Four of these hold a battery tray of about 125 kg below the deck of a field platform, and we need 48 a year. The tray is lifted from below and held by one upright M8 bolt at each hanger, tightened from underneath, where no spanner reaches the top. Take the bolt's axis and the tray floor's upper face as datum. The deck rail's vertical face is 29.6 mm to one side, and its underside 84.7 above. The rail is 101.6 high. On the other side, the battery clamp begins 25 mm from the bolt. Allow for jolts of three times the weight.

A quarter of 125 kg at three times its weight is 0.92 kN, hanging 27 mm from the middle of an upright web. An L does this in one piece: laser-cut from 4.76 mm S235 and folded once, with an inside radius of 6.

It is 40 wide. The bending moment at the web is 25 N m, and the section modulus 151 mm³, so the stress is 166 MPa against 235. A 3 mm sheet would reach about 420 and bend.

The web rises 137 from the foot's underside, which puts 52 of it against the rail for welding. The foot ends 16 past the bolt, 9 short of the battery clamp. Its 9 mm hole gives the M8 bolt some play, and the flat round it leaves room for a nut welded on top, so that the bolt goes in from below with one spanner.

CAD program (build123d, mm):

```python
"""Tray hanger. Its origin is the bolt's hole, under its foot."""

from build123d import *

UP, DOWN, RIGHT, LEFT, REAR, FRONT = (Vector(v) for v in ((0, 0, 1), (0, 0, -1), (1, 0, 0), (-1, 0, 0), (0, 1, 0), (0, -1, 0)))
T_LIGHT = 4.76
BEAM = (50.8, 101.6, 2.5)
DECK_Z = 1087
RAIL_X = 480
TRAY_Z = 950
TRAY_BOLTS = (850, 170)


def outline(corners):
    """A face from corners (x, y) or (x, y, radius)."""
    with BuildSketch(mode=Mode.PRIVATE) as face:
        points = [c[:2] for c in corners]
        clockwise = sum(a[0] * b[1] - a[1] * b[0] for a, b in zip(points, points[1:] + points[:1])) < 0
        Polygon(*(points[::-1] if clockwise else points), align=None)
        for x, y, radius in (c for c in corners if len(c) == 3):
            fillet(face.vertices().sort_by_distance((x, y, 0))[0], radius)
    return face.sketch


def folded(thick, radius, line):
    """The section of a folded sheet, from the corners of its middle line and the inside radius."""
    points = [Vector(p) for p in line]
    ways = [(b - a).normalized() for a, b in zip(points, points[1:])]
    faces = {1: [], -1: []}
    for point, before, after in zip(points, ways[:1] + ways, ways + ways[-1:]):
        mitre = UP.cross(before + after) / (1 + before.dot(after))
        turn = before.cross(after).Z
        for side, corners in faces.items():
            corner = point + mitre * side * thick / 2
            corners.append((corner.X, corner.Y) + ((radius + thick * (turn * side < 0),) if abs(turn) > 1e-6 else ()))
    return outline(faces[1] + faces[-1][::-1])


web = RAIL_X - BEAM[0] / 2 - TRAY_BOLTS[0] / 2 - T_LIGHT / 2
with BuildPart() as piece:
    extrude(Plane.XZ * folded(T_LIGHT, 6, [(-16, T_LIGHT / 2), (web, T_LIGHT / 2), (web, DECK_Z - TRAY_Z)]), amount=20, both=True)
    Hole(4.5)

result = piece.part
```
